- One of the two upright sides of a pull-out shelf rack in a square vacuum oven. It slides on the chamber's bare floor.
- Datum: chamber floor and the rack's mid-length. The chamber is 356 mm wide and high, 508 deep, with 8 mm radii along its corners.
- Between the sides: two shelves, 344 mm wide and 480 long, their tops 45 and 195 mm above the floor. Their turned-down edges have holes for 3 mm rivets, 11.5 mm below the tops, at mid-length and 190 mm either way. Rivet heads stand out 1.8 mm and must not scrape the wall.
- Load: 100 N on each shelf, shared by the two sides.
- Pulled partly out, the loaded rack must not tip forward.
- Up to 220 °C, wiped clean by hand.
- Quantity: 1,200 a year.

The rack needs no rails if its sides do the guiding. Each is a plate of 2 mm 5052 aluminium, laser cut, with one bend that makes a 20 mm runner along the floor.

**Centring.** With 2 mm sides the rack is 348 mm wide, 4 mm clear of each wall. The runner's flat begins 4 mm in from its outer face, just where the chamber's 8 mm corner radius ends. If the rack drifts sideways, the round corner turns it back. Rivet heads keep 2.2 mm from the wall.

**Tipping.** The side is 350 mm high, 6 mm below the flat of the roof, but its outer face stands under the roof's round corner, where the gap is 4.9 mm. As the rack is drawn out, its rear top edge meets the roof before it can tip far: by 1.3° when half out, and by 3.7° with 100 mm still inside. With less than about 75 mm inside, that edge passes under the roof and a loaded rack falls out. The oven's manual must therefore say that 100 mm of the rack stays inside until the shelves are unloaded. The top corners are rounded to 12 mm.

**Rivet holes** are 3.1 mm, at heights 33.5 and 183.5. The pattern is the same from either end, so one piece serves left and right.

The part in FreeCAD (millimetres):

```python
"""Rack side. Its runner ends where the chamber's round corner begins, which centres the rack; a narrow chamber only lifts it a little."""

import FreeCAD as App
import Part
from FreeCAD import Vector
import math

RACK_L = 480
RACK_H = 350
RACK_T = 2
RACK_LIP = 20
RACK_R = 12
SHELF_ZS, RIVET_YS, RIVET_DROP = (45, 195), (-190, 0, 190), 11.5
RIVET_HOLE = 3.1
X = Vector(1, 0, 0)


def point(x, z):
    """A point of the section, on the end at -y."""
    return Vector(x, -RACK_L / 2, z)


def bend(radius):
    """The middle of a bend's arc."""
    reach = radius * math.sqrt(0.5)
    return point(-outer + reach, outer - reach)


# The plate and its lip, in one bent section
outer = 2 * RACK_T
section = Part.Wire([
    Part.LineSegment(point(0, RACK_H), point(0, outer)).toShape(),
    Part.Arc(point(0, outer), bend(outer), point(-outer, 0)).toShape(),
    Part.LineSegment(point(-outer, 0), point(-RACK_LIP, 0)).toShape(),
    Part.LineSegment(point(-RACK_LIP, 0), point(-RACK_LIP, RACK_T)).toShape(),
    Part.LineSegment(point(-RACK_LIP, RACK_T), point(-outer, RACK_T)).toShape(),
    Part.Arc(point(-outer, RACK_T), bend(outer - RACK_T), point(-RACK_T, outer)).toShape(),
    Part.LineSegment(point(-RACK_T, outer), point(-RACK_T, RACK_H)).toShape(),
    Part.LineSegment(point(-RACK_T, RACK_H), point(0, RACK_H)).toShape(),
])
side = Part.Face(section).extrude(Vector(0, RACK_L, 0))

# The plate's two top corners
corners = [
    e for e in side.Edges
    if abs(e.CenterOfMass.z - RACK_H) < 0.001
    and abs(abs(e.CenterOfMass.y) - RACK_L / 2) < 0.001
]
side = side.makeFillet(RACK_R, corners)

# Rivet holes
holes = [
    Part.makeCylinder(RIVET_HOLE / 2, RACK_T, Vector(-RACK_T, y, z - RIVET_DROP), X)
    for y in RIVET_YS for z in SHELF_ZS
]
side = side.cut(holes)

result = side
Part.show(result)
```
